- The glossy black front of a small drone's camera head. It frames two round windows and hides what lies behind.
- Datum, mm: axis of the upper window; x across, z up.
- Recess that receives it: 1.0 deep, flat-bottomed and symmetrical. Half widths are 9.3 at z −19.1, 9.6 at −8.9, 12.1 at 3.5 and 11.8 at 6.3, with rounded corners.
- Windows at z 0 and −12.6: each has a 6 mm rim and a 4.4 mm spigot 0.8 long, and goes in from the front. A camera looks through the upper one.
- Two screw heads in the recess's floor, at (−9.3, 3.9) and (7, −16), must be covered.
- It goes on after the screws and before the windows, and carries no load.
- 100,000 a year, for outdoor use.

This is a cosmetic lid, so the surface decides: black ABS from a polished mould, with no paint.

The plate is 0.95 mm thick in a recess 1.0 mm deep, and its outline is 0.1 mm smaller all round. On tape 0.05 mm thick it lies level with the surrounding edge and covers both screw heads. Nothing pulls on it, so double-sided tape holds it and no fastener shows.

A raised ring, 9.5 mm across at its foot, frames each window and gives the flat face some depth. Inside it, a 4.6 mm hole takes the spigot, and a ledge around the hole carries the rim. The ring's inner wall flares from 6.8 to 8.2 mm, which leaves room to set the window in by hand.

The gate is on the bottom edge. That edge is cut back 0.3 mm, so the gate's stub doesn't hold the plate out of its recess.

The part in CadQuery (millimetres):

```python
"""Camera face plate, drawn lying on its back: y here is the brief's z, and the taped side is at z = 0."""

import math
import cadquery as cq

THIN = 1.0
LENS_D = 6
LENS_SPIGOT = 4.4
CAMERA_FACE = [(10.2, -20, 2.6), (10.5, -9, 12), (13, 3.5, 6), (12.6, 7.2, 3)]
CAMERA_LENS_ZS, CAMERA_RING_D = (0, -12.6), 9.6  # only the upper window has a camera behind it


def drawn_in(corners, inset):
    """Corners (x, y, radius), counter-clockwise, drawn in by inset."""
    spots, moved = [cq.Vector(c[0], c[1]) for c in corners], []
    for k, corner in enumerate(corners):
        a, b = (spots[k] - spots[k - 1]).normalized(), (spots[(k + 1) % len(spots)] - spots[k]).normalized()
        turn = math.atan2(a.cross(b).z, a.dot(b))
        inward = cq.Vector(-a.y - b.y, a.x + b.x).normalized()
        tip = spots[k] + inward * (inset / math.cos(turn / 2))
        moved.append((tip.x, tip.y, corner[2] - math.copysign(inset, turn)))
    return moved


def whole(half):
    """Both sides of a plan that is given for +x."""
    return [*half, *((-c[0], *c[1:]) for c in reversed(half))]


def slab(corners, height):
    body = cq.Workplane("XY").polyline([c[:2] for c in corners]).close().extrude(height)
    for x, y, r in corners:
        body = body.edges("|Z").edges(cq.selectors.NearestToPointSelector((x, y, height / 2))).fillet(r)
    return body


def turned(profile, spot=(0, 0)):
    """A body of revolution through (diameter, height) steps, standing at spot."""
    points = [(0, profile[0][1]), *((d / 2, z) for d, z in profile), (0, profile[-1][1])]
    body = cq.Workplane("XZ").polyline(points).close().revolve(360, (0, 0, 0), (0, 1, 0))
    return body.translate((*spot, 0))


plate = slab(drawn_in(whole(CAMERA_FACE), 1), THIN - 0.05)

# room for the gate's stub
stub_top = CAMERA_FACE[0][1] + 1.3
plate = plate.cut(cq.Workplane("XY", origin=(-15, -25, -1)).box(30, stub_top + 25, 3, centered=False))

for z in CAMERA_LENS_ZS:
    plate = plate.union(turned([(CAMERA_RING_D, 0.5), (CAMERA_RING_D - 0.3, 1.5)], (0, z)))
    plate = plate.cut(
        turned(
            [
                (LENS_SPIGOT + 0.2, 0),
                (LENS_SPIGOT + 0.2, THIN - 0.1),
                (LENS_D + 0.8, THIN - 0.1),
                (CAMERA_RING_D - 1.4, 1.5),
            ],
            (0, z),
        )
    )

result = plate
```
